Two flat steel arms cross like scissors in a pair of battery-lifting tongs. This part is the pin they swing on, and it also keeps them together for good.

- Stack, from the front face: two arms, each 3 mm thick (±0.1 mm) with an 8 mm hole, then a steel washer 1.6 mm thick with a 6.4 mm bore and 12 mm outside diameter.
- Both arms must always swing freely by hand, without noticeable sideways wobble, however the assembly machine is set.
- The arms pull across the pin in opposite directions with up to 900 N, and 1.5 times that must not harm it.
- Fingers press near the front end when the tongs are opened, so it must be smooth.
- Used in damp garages, never serviced.
- 50,000 a year, for a cheap tool.

The arms must stay free whatever the riveting force, so the length that they turn on can't depend on how tightly the end is closed. I put a shoulder on the rivet, 7.8 mm across and 6.3 mm long. Two arms at their thickest measure 6.2 mm, which leaves 0.1 mm of play. The 0.3 mm fillet under the head can still jam arms with sharp-edged holes: when the front arm is pulled against the shoulder, such an edge needs 0.3 mm of play to clear the fillet, 0.2 mm more than the thickest arms leave. So I ask the arm's designer for a 0.4 mm chamfer at 45° on the 8 mm hole, on the side toward the head. It is 0.1 mm larger than the fillet, so the arm meets the flat underside of the head first and the 0.1 mm of play stays free. Both arms are the same part, one turned about, so the rear arm's chamfer faces the washer, which still bears on the flat steel around it. The washer's 6.4 mm bore is smaller than the shoulder, so it seats on the shoulder's end, and the 6.2 mm tail is rolled over tight against it.

Cold heading from C10C wire suits 50,000 a year, and the steel is soft enough to roll. The tail is hollow, with a 0.8 mm wall that curls out to 9 mm across. The hollow ends within the washer's thickness, so the shoulder is solid where the arms shear it: 900 N over 47.8 mm² is 19 MPa.

A low dome, 14.5 mm wide, covers the hole, 8.8 mm across at the chamfer's mouth, by more than 2.7 mm all round and is smooth to the fingers. Zinc plating resists the damp.

The part in CadQuery (millimetres):

```python
"""Pivot rivet."""

import math

import cadquery as cq

ARM_T = 3
PIVOT_HOLE_D = 8
HOLE_D = 6.5
RIVET_D = HOLE_D - 0.3
BORE_D = 4.6
BORE_CONE = 1.2
CURL_R = 0.3
EDGE_R = 0.3  # under the head, it needs the 0.4 chamfer on the arm's hole
RIM_H = 0.7
PIVOT_HEAD_D, PIVOT_HEAD_H = 14.5, 3
END_PLAY = 0.3  # more than the two arms' strip can vary
SHOULDER_D = PIVOT_HOLE_D - 0.2
SHOULDER_L = 2 * ARM_T + END_PLAY
WASHER_T = 1.6
PIVOT_GRIP = SHOULDER_L + WASHER_T


def rivet(head_d, head_h, shank):
    """As set: the head stands on z = 0, and the shank's (r, z) run from there to the face that the rolled tail bears on."""
    wall, dome, grip = (RIVET_D - BORE_D) / 2, head_h - RIM_H, -shank[-1][1]
    top, rim, neck = (0, head_h), (head_d / 2, RIM_H), shank[0]
    dome_r = (head_d**2 / 4 + dome**2) / (2 * dome)
    dome_mid = (head_d / 4, head_h - dome_r + math.sqrt(dome_r**2 - (head_d / 4) ** 2))
    curl_x, curl_outer = RIVET_D / 2 + CURL_R, CURL_R + wall
    return (
        cq.Workplane("XZ")
        .moveTo(*top)
        .threePointArc(dome_mid, rim)
        .lineTo(head_d / 2, 0)
        .polyline(shank, includeCurrent=True)
        .threePointArc((curl_x, -grip - CURL_R), (curl_x + CURL_R, -grip))
        .lineTo(curl_x + curl_outer, -grip)
        .threePointArc((curl_x, -grip - curl_outer), (BORE_D / 2, -grip))
        .lineTo(0, BORE_CONE - grip)
        .close()
        .revolve(360, (0, 0, 0), (0, 1, 0))
        .edges("%CIRCLE")
        .filter(lambda e: any(math.dist((e.radius(), e.Center().z), corner) < 1e-4 for corner in (neck, rim)))
        .fillet(EDGE_R)
    )


shoulder = [(SHOULDER_D / 2, 0), (SHOULDER_D / 2, -SHOULDER_L)]

result = rivet(PIVOT_HEAD_D, PIVOT_HEAD_H, shoulder + [(RIVET_D / 2, -SHOULDER_L), (RIVET_D / 2, -PIVOT_GRIP)])
```
